Please design the piece that takes the propeller shaft's torque into the axle's bevel pinion: 2,450 Nm at peak, in mud and spray outside and oil inside.

Take the outer face of the pinion's tail bearing as zero; the piece is clamped against it.
- Pinion spline: 36 teeth, module 1, 20°, full form from 18 to 39 mm.
- Two shaft seals for a 56 mm shaft, from 4 to 20 mm.
- A pressed dust cover with a 60 mm bore, from 21 to 36 mm, fitted from the bearing end.
- A 52 mm washer bearing at 42 mm, under an M24 nut, 36 mm across flats, tightened by socket from the front.
- The propeller shaft's face at 76 mm: spigot 69.85 mm and under 2 mm high, four 7/16 in hexagon bolts on a 95.24 mm circle at -10, 90, 170 and 270°.

Volume is 1,500 a year.

One forging in C45 does all of this: a sleeve with a flange on its end, turned, splined, then induction hardened and ground where the seals run.

The spline carries 2,450 Nm at an 18 mm radius, 3.8 kN a tooth. Over 1.6 mm of height and 21 mm of length that is about 112 MPa, which C45 bears. The spline is assembled with anaerobic sealant, or oil would creep along it and out under the nut.

The outside steps up from the bearing end, so the cover slides over the seal track to its seat: 56 mm for the seals, 60.09 mm and knurled to grip the cover, then a 72 mm neck. That neck just leaves room for the nuts behind the flange. The bolts go in from the front, since the cover, 113 mm across, stands only 31 mm behind the flange, too near to pass them in from there. The flange is 116 mm across and 9 mm thick, which leaves 4.6 mm of metal outside the 11.5 mm holes.

In front, a 55 mm counterbore takes the washer and the socket, and a 69.87 mm recess, 2 mm deep, centres the propeller shaft.

The part in FreeCAD (millimetres):

```python
"""Input flange. The tail bearing's outer face, the brief's zero, is at z = 212; z rises toward the propeller shaft."""

from math import acos, cos, degrees, pi, radians, sin, tan

import FreeCAD as App
import Part
from FreeCAD import Vector

SNUG = 0.02
DRIVEN = 0.09
TILT = 4  # degrees; with the gear ratios below, it only sets the angle at which the spline is drawn
PINION_TEETH = 12
CROWN_TEETH = 33
SUN_TEETH = 20
PLANET_TEETH = 28
ANNULUS_TEETH = SUN_TEETH + 2 * PLANET_TEETH
BEVEL_RATIO, PLANET_RATIO = CROWN_TEETH / PINION_TEETH, 1 + ANNULUS_TEETH / SUN_TEETH  # 13.2 : 1 in all
INPUT_SPLINE = (36, 1)
SPLINE_PLAY = 0.12
SPLINE_TIP = 0.6
FLANGE_END = 212
NUT_SEAT = 254
FLANGE_FACE = 288
SEAL_TRACK = 56
FLANGE_D, FLANGE_T, FLANGE_PILOT, FLANGE_PCD, FLANGE_HOLE = 116, 9, 69.85 + SNUG, 95.24, 11.5  # companion flange for a 1410-series propeller shaft: 2.75 in spigot, 7/16 in bolts
FLANGE_ANGLES = (-10, 90, 170, 270)
COVER_SEAT = 60
COVER_BACK = 233
COVER_FRONT = 248


def polar(r, angle, z):
    return Vector(r * cos(radians(angle)), r * sin(radians(angle)), z)


def turned(outside, inside=()):
    """A body of revolution; both profiles rise along z."""
    profile = [*outside, *reversed(inside)]
    points = [Vector(p[0] / 2, 0, p[1]) for p in profile]
    face = Part.Face(Part.makePolygon(points + points[:1]))
    body = face.revolve(Vector(0, 0, 0), Vector(0, 0, 1), 360)
    # a third number is a corner: fillet if positive, chamfer if negative
    for d, z, size in (p for p in profile if len(p) == 3):
        corner = [
            e for e in body.Edges
            if isinstance(e.Curve, Part.Circle)
            and abs(e.Curve.Radius - d / 2) < 1e-3
            and abs(e.Curve.Center.z - z) < 1e-3
        ]
        body = body.makeFillet(size, corner) if size > 0 else body.makeChamfer(-size, corner)
    return body


def spur(z, teeth, module, thinner=0.0, addendum=1.0, dedendum=1.25, turn=0.0):
    """Outline of 20 degree involute teeth, one of them at the angle turn."""
    pitch = teeth * module / 2
    base, root, tip = pitch * cos(radians(20)), pitch - dedendum * module, pitch + addendum * module

    def involute(r):
        a = acos(base / max(r, base))
        return tan(a) - a

    def half(r):
        return degrees((pi * module / 2 - thinner) / (2 * pitch) + involute(pitch) - involute(r))

    def flank(points):
        curve = Part.BSplineCurve()
        curve.interpolate(points)
        return curve.toShape()

    def arc(r, start, middle, end):
        return Part.Arc(polar(r, start, z), polar(r, middle, z), polar(r, end, z)).toShape()

    radii = [root + (tip - root) * t for t in (0, 0.1, 0.3, 0.6, 1)]
    edges = []
    for k in range(teeth):
        a = turn + k * 360 / teeth
        edges += [
            flank([polar(r, a - half(r), z) for r in radii]),
            arc(tip, a - half(tip), a, a + half(tip)),
            flank([polar(r, a + half(r), z) for r in reversed(radii)]),
            arc(root, a + half(root), a + 180 / teeth, a + 360 / teeth - half(root)),
        ]
    return Part.Wire(edges)


def bore_d(teeth, module, tip=SPLINE_TIP):
    return module * (teeth - 2 * tip)


SUN_TURN = TILT * PLANET_RATIO
PINION_TURN = -SUN_TURN * BEVEL_RATIO
INPUT_BORE = bore_d(*INPUT_SPLINE)
FLANGE_OUTSIDE = [(SEAL_TRACK, FLANGE_END, -1.5), (SEAL_TRACK, COVER_BACK), (COVER_SEAT + DRIVEN, COVER_BACK, -0.5), (COVER_SEAT + DRIVEN, COVER_FRONT, 3),  # knurled
                  (72, COVER_FRONT), (72, FLANGE_FACE - FLANGE_T, 2), (FLANGE_D, FLANGE_FACE - FLANGE_T, -0.5), (FLANGE_D, FLANGE_FACE, -0.5)]
FLANGE_INSIDE = [(40, FLANGE_END), (INPUT_BORE, FLANGE_END + 3), (INPUT_BORE, NUT_SEAT), (55, NUT_SEAT, 1), (55, 270), (58, FLANGE_FACE - 2),
                 (FLANGE_PILOT, FLANGE_FACE - 2, 0.5), (FLANGE_PILOT, FLANGE_FACE)]

spline_outline = spur(
    FLANGE_END,
    *INPUT_SPLINE,
    thinner=-SPLINE_PLAY / 2,
    addendum=1.15,
    dedendum=SPLINE_TIP,
    turn=PINION_TURN,
)
spline_bore = Part.Face(spline_outline).extrude(Vector(0, 0, NUT_SEAT - FLANGE_END))

holes = [
    Part.makeCylinder(FLANGE_HOLE / 2, FLANGE_T, polar(FLANGE_PCD / 2, a, FLANGE_FACE - FLANGE_T))
    for a in FLANGE_ANGLES
]

flange = turned(FLANGE_OUTSIDE, FLANGE_INSIDE).cut(spline_bore).cut(holes).removeSplitter()

result = flange
Part.show(result)
```
